- Holds a walking robot's battery between two body plates 29 mm apart; changed by hand, without tools, from the rear.
- Datum: on the lower plate, at the pack's nose; x left, y rear, mm.
- Pack: 115 × 34 × 24, 0.19 kg, swelling to 117 × 36 × 28. A rigid cap forms its first 10; the leads leave the cap's right corner.
- Lower plate: 3.2 holes at (±29, 15), (±26, 79), (−42, 15).
- Both plates end in a rear notch, at y = 100 in the middle and 103 beside the pack.
- The battery plugs into a socket of 16 × 15.6 × 8.2, facing rearward at the right waist, x = −53, y = 24.
- Servos stand beyond x = −61 on the right, and at the rear beyond |x| = 25, behind the line |x| + y = 122.
- A flat lead of three 1.4 wires runs rearward along each side.
- The pack must stay put at any attitude.
- Five a year.

A swollen pack is 28 mm high and the plates are 29 mm apart, so there is no height for a floor. The tray is a frame, and the pack lies on the plate itself. Its pockets face several ways, which suits nylon powder printing in PA12.

The bay is 37 mm wide, enough for the 36 mm of a swollen pack. The walls are 3 mm thick and mostly 8 mm high, so the leads pass over the right one. Only the rigid cap goes under a hood, with 2 mm to spare; the cells can swell freely.

The frame stops at y = 98, over 3 mm clear of the rear servos, and leaves 17 mm of pack, 12 to 15 of them clear of the plates, to grip. There each wall ends in a 24 mm post with an eye for a 16 mm hook and loop tape, which closes the mouth and presses the cap on the end wall.

A sleeve at the right holds the socket against a shoulder, which takes the push of the plug. Nothing in the sleeve's shape takes the pull, so the socket is glued in. A slot 1.6 mm wide along each wall keeps the leads on edge. Five M3 inserts sit in its ears and in the arm to the sleeve.

The model, in build123d:

```python
"""Battery tray. A frame without a floor. The pack slides in from the rear until its cap stops under the hood; its leads pass over
the low right wall to the socket in the sleeve."""

from build123d import *

LUG_Z = 14.5
BATTERY_W = 34
BATTERY_H = 24
BATTERY_CAP = 10
BATTERY_BEVEL = 7
TRAY_PLAY, HOOD_PLAY = 1.5, 2
BAY_W, HOOD_Z, HOOD_T = BATTERY_W + 2 * TRAY_PLAY, BATTERY_H + HOOD_PLAY, 2.5
TRAY_L, TRAY_WALL, TRAY_H, TRAY_LEAD_IN = 98, 3, 8, 1
TRAY_W = BAY_W + 2 * TRAY_WALL
NOSE_EAR, MOUTH_EAR, SLEEVE_EAR_X, EAR_D = (29, 15), (26, 79), -42, 9
TRAY_SCREWS = [(s * x, y) for x, y in (NOSE_EAR, MOUTH_EAR) for s in (1, -1)] + [(SLEEVE_EAR_X, NOSE_EAR[1])]
CLIP_Y, CLIP_W, CLIP_GAP, CLIP_FLOOR = 40, 5, 1.6, 3  # a slot along each wall holds a rear leg's lead on edge
SLEEVE_X, SLEEVE_Y, SLEEVE_WALL, SLEEVE_PLAY = -53, 24, 1.5, 0.1  # the mouth of the socket for the battery's plug
STRAP_W, STRAP_T, STRAP_PLAY = 16, 1.5, 0.5
STRAP_POST, STRAP_BAR = 13, 5  # lengths of the post at each wall's end, and of the bar in it that the strap goes round
XT60 = (16, 15.6, 8.2)
XT_WALL = 0.9
INSERT_D = 4

length, width, height = XT60
pocket = (height + 2 * SLEEVE_PLAY, length, width + 2 * SLEEVE_PLAY)
sleeve = (pocket[0] + 2 * SLEEVE_WALL, length + SLEEVE_WALL, LUG_Z + pocket[2] / 2 + SLEEVE_WALL)
rearward, forward = (Align.CENTER, Align.MIN, Align.MIN), (Align.CENTER, Align.MAX, Align.MIN)
from_mouth = (Align.CENTER, Align.MAX, Align.CENTER)
eye_h, nose_x = STRAP_W + 2 * STRAP_PLAY, BATTERY_BEVEL - BATTERY_W / 2
with BuildPart() as tray:
    with BuildSketch():
        with Locations((0, -TRAY_WALL)):
            Rectangle(TRAY_W, TRAY_L + TRAY_WALL, align=(Align.CENTER, Align.MIN))
        for x, y in (NOSE_EAR, MOUTH_EAR):
            with Locations((0, y)):
                SlotOverall(2 * x + EAR_D, EAR_D)
        with Locations((SLEEVE_X / 2, NOSE_EAR[1])):
            Rectangle(-SLEEVE_X, EAR_D)
        with Locations((0, CLIP_Y)):
            Rectangle(TRAY_W + 2 * (CLIP_GAP + TRAY_WALL), CLIP_W)
    extrude(amount=TRAY_H)
    with Locations((0, TRAY_L)):  # posts for the strap
        Box(TRAY_W, STRAP_POST, BATTERY_H, align=forward)
    with Locations((nose_x, -TRAY_WALL)):  # end wall, left cheek and hood
        Box(TRAY_W / 2 - nose_x, TRAY_WALL + BATTERY_CAP, HOOD_Z + HOOD_T, align=Align.MIN)
    nose_corners = tray.edges().filter_by(Axis.Z).group_by(Axis.Y)[0].group_by(Axis.X)
    fillet(nose_corners[0] + nose_corners[-1], TRAY_WALL)  # the rear legs' leads bend round them
    Box(BAY_W, TRAY_L, HOOD_Z, align=rearward, mode=Mode.SUBTRACT)
    hood_lip = tray.edges().filter_by(Axis.X).filter_by_position(Axis.Z, HOOD_Z, HOOD_Z).sort_by(Axis.Y)[-1]
    mouth = tray.edges().filter_by(Axis.Z).group_by(Axis.Y)[-1].filter_by_position(Axis.X, -BAY_W / 2, BAY_W / 2)
    chamfer([hood_lip, *mouth], TRAY_LEAD_IN)
    with Locations((0, TRAY_L - STRAP_BAR, BATTERY_H / 2)):  # the strap's eyes lie flush with the walls' inner faces
        Box(TRAY_W, STRAP_T + STRAP_PLAY, eye_h, align=from_mouth, mode=Mode.SUBTRACT)
        Box(BAY_W + 2 * STRAP_T, STRAP_BAR, eye_h, align=(Align.CENTER, Align.MIN, Align.CENTER), mode=Mode.SUBTRACT)
    with Locations((0, 0, CLIP_FLOOR)), GridLocations(TRAY_W + CLIP_GAP, 0, 2, 1):
        Box(CLIP_GAP, CLIP_Y + CLIP_W, TRAY_H, align=rearward, mode=Mode.SUBTRACT)
    with Locations((SLEEVE_X, SLEEVE_Y)):
        Box(*sleeve, align=forward)
        with Locations((0, 0, LUG_Z)):  # for an AMASS XT60 socket, with a shoulder behind it
            Box(*pocket, align=from_mouth, mode=Mode.SUBTRACT)
            Box(height - 2 * XT_WALL, sleeve[1], width - 2 * XT_WALL, align=from_mouth, mode=Mode.SUBTRACT)
    with Locations(*TRAY_SCREWS):
        Hole(INSERT_D / 2)

result = tray.part
```
